All connections of a robot arm end at a removable panel on the back of its base. Seen from behind, from the middle of the base's underside, it carries two M24 round sockets at (±23, 34), each with a flat 11 mm above its centre against turning. An M12 push button sits at (-14, 74), an M4 earth stud at (0, 57), and M3 screws for a battery clip at (-28, 90) and a hose union at (-8, 100). A circuit board stands on four pressed-in standoffs at x 15 and 45, heights 60 and 106. The base's face is 62 mm to each side from the foot to height 28, 70 from height 48, and 126 high, with top corners of 6 mm radius and M4 threads at (±63, 116), (±63, 58), (±55, 7) and (0, 7). The panel must be earthed and keep out paper dust, and plugs are pulled by hand; 500 are needed a year.

Everything here is a hole in a flat face, so one laser-cut blank does the job without a bend. DC01 sheet takes pressed-in studs well. I zinc plate it and leave it unpainted, because the earth terminal needs conducting metal under it.

At 1.9 mm the sheet is stiff enough for plugging by hand, with seven screws round its edge. The outline stays 0.5 mm inside the base's face.

The socket holes are 24.3 mm with a flat 11.15 mm from the centre, so a socket goes in from the inside of the base and cannot turn while its nut is tightened. The button hole is 12.3 mm. The stud and standoff holes are cut close, 3.98 and 4.18 mm, for pressing. The screws for the clip and the union get 3.4 mm, and the panel's own screws 4.5 mm, which takes up the spread of the casting's threads.

CAD program (CadQuery, mm):

```python
"""Rear panel."""

import cadquery as cq

CLEAR = {3: 3.4, 4: 4.5, 5: 5.5, 8: 9}
BASE_TOP = 126
BASE_HALF, BASE_WAIST, WAIST_Z, BASE_EDGE = 70, 62, (28, 48), 6
LID_SCREWS = [(s * x, z) for x, z in ((63, 116), (63, 58), (55, 7)) for s in (-1, 1)] + [(0, 7)]
LID_INSET = 0.5
PANEL_T = 1.9
POWER_AT = (23, 34)
SIGNAL_AT = (-23, 34)
SOCKET_D = 24
SOCKET_FLAT = 11
BUTTON_AT, EARTH_AT, CELL_AT, UNION_AT = (-14, 74), (0, 57), (-28, 90), (-8, 100)
BUTTON_D = 12
BOARD_AT = (30, 83)
BOARD_HOLES = (30, 46)
BOARD_SCREWS = [(sx * BOARD_HOLES[0] / 2, sy * BOARD_HOLES[1] / 2) for sx in (-1, 1) for sy in (-1, 1)]
STANDOFFS = [(BOARD_AT[0] + x, BOARD_AT[1] + y) for x, y in BOARD_SCREWS]
STUD_HOLE = 3.98
STANDOFF_HOLE = 4.18


def base_section(inset, low, high, corner):
    """The waisted outline of the base, here as seen from behind like all the holes."""
    half = [(BASE_WAIST - inset, low), (BASE_WAIST - inset, WAIST_Z[0]), (BASE_HALF - inset, WAIST_Z[1]), (BASE_HALF - inset, high)]
    outline = half + [(-x, z) for x, z in half[::-1]]
    return (
        cq.Sketch()
        .polygon(outline + outline[:1])
        .vertices(">Y")
        .fillet(corner)
        .reset()
        .vertices("<Y")
        .fillet(corner / 2)
        .reset()
    )


def lid_outline():
    return base_section(LID_INSET, LID_INSET, BASE_TOP - LID_INSET, BASE_EDGE - LID_INSET)


sockets = (
    cq.Workplane("XY")
    .pushPoints([POWER_AT, SIGNAL_AT])
    .circle(SOCKET_D / 2 + 0.15)
    .extrude(PANEL_T)
)
flats = (
    cq.Workplane("XY")
    .pushPoints([(x, z + SOCKET_FLAT + 2.15) for x, z in (POWER_AT, SIGNAL_AT)])
    .rect(SOCKET_D, 4)
    .extrude(PANEL_T)
)

panel = (
    cq.Workplane("XY")
    .placeSketch(lid_outline())
    .extrude(PANEL_T)
    .cut(sockets.cut(flats))
    .faces(">Z")
    .workplane(origin=(0, 0, 0))
    .pushPoints(LID_SCREWS)
    .hole(CLEAR[4])
    .pushPoints([CELL_AT, UNION_AT])
    .hole(CLEAR[3])
    .pushPoints([BUTTON_AT])
    .hole(BUTTON_D + 0.3)
    .pushPoints([EARTH_AT])
    .hole(STUD_HOLE)
    .pushPoints(STANDOFFS)
    .hole(STANDOFF_HOLE)
)

result = panel
```
